Design one upright side of a welded pedestal for a die sprayer. Datum: its lower front corner, on the foot plate.

- Above: a table, underside at 391 mm. Two heavy uprights stand on it, 198 to 217 mm and 499 to 518 mm back, and need support below.
- Inside face: a front closing plate 10 mm back, and a rear closing plate whose rear face starts 281 mm back at the foot and leans backward at 32.5 degrees.
- A sheet-metal housing laps against the inside face. Its captive M5 nuts sit at (348, 51), (441, 196) and (533, 341) mm, back and up. The outer face must stay smooth there.
- Load: 2.9 kNm in the plate's plane, shared with a parallel plate, plus 5.4 kN up or down.
- Oily mist. Yearly need: 60.

The top must reach back under the upright at 518 mm, while the housing's nuts run down and forward at 32.5 degrees. I therefore make the rear edge parallel to the line of nuts and 19 mm behind it. The plate is 335 mm long at the foot and 584 mm at the table, with a straight front edge.

It is 9.53 mm S235, laser-cut and welded to foot, table and both closing plates. The foot section is the shortest. If this plate took the whole 2.9 kNm, the stress would be 2.9 million/(9.53 x 335²/6) = 16 MPa, and 5.4 kN adds less than 2 MPa. Stiffness and easy welding set the thickness, not strength.

Three 5.5 mm holes meet the housing's nuts. They are countersunk from outside, so the screw heads lie flush. The cut edges are broken 0.25 mm by hand, because the plate is too large to tumble, and it is painted with the weldment.

The model, in CadQuery:

```python
"""Far side. x runs back and z up; the brief's datum, the lower front corner, lies at x = -35, z = 19.05. The outer face is y = 0."""

import math
import cadquery as cq

PLATE = 9.53
HEAVY_PLATE = 19.05
CLEAR = {3: 3.4, 4: 4.5, 5: 5.5, 6: 6.6, 8: 9, 10: 11, 12: 13.5}
EDGE_BREAK = 0.25  # on cut edges that a hand meets
PEDESTAL_FRONT = -35
PEDESTAL_HEEL = 300
TABLE_Z = 410
SLANT = 32.5
HOUSING_LAP = 38


def heel(z):
    """The pedestal's slanted rear edge at a height."""
    return PEDESTAL_HEEL + (z - HEAVY_PLATE) * math.tan(math.radians(SLANT))


LAP_SCREWS = [(heel(z) - HOUSING_LAP / 2, z) for z in (70, 215, 360)]

shape = [(PEDESTAL_FRONT, HEAVY_PLATE), (PEDESTAL_HEEL, HEAVY_PLATE), (heel(TABLE_Z), TABLE_Z), (PEDESTAL_FRONT, TABLE_Z)]
side = cq.Workplane("XZ").polyline(shape).close().extrude(PLATE)

# Breaks the outline on both faces. Too large to tumble, the blank is deburred by hand.
side = side.faces("|Y").edges().chamfer(EDGE_BREAK)

# Clearance holes, countersunk from the outer face
side = (
    side.copyWorkplane(cq.Workplane("ZX"))
    .pushPoints([(z, x) for x, z in LAP_SCREWS])
    .cskHole(CLEAR[5], 2.24 * 5, 90)
)

result = side
```
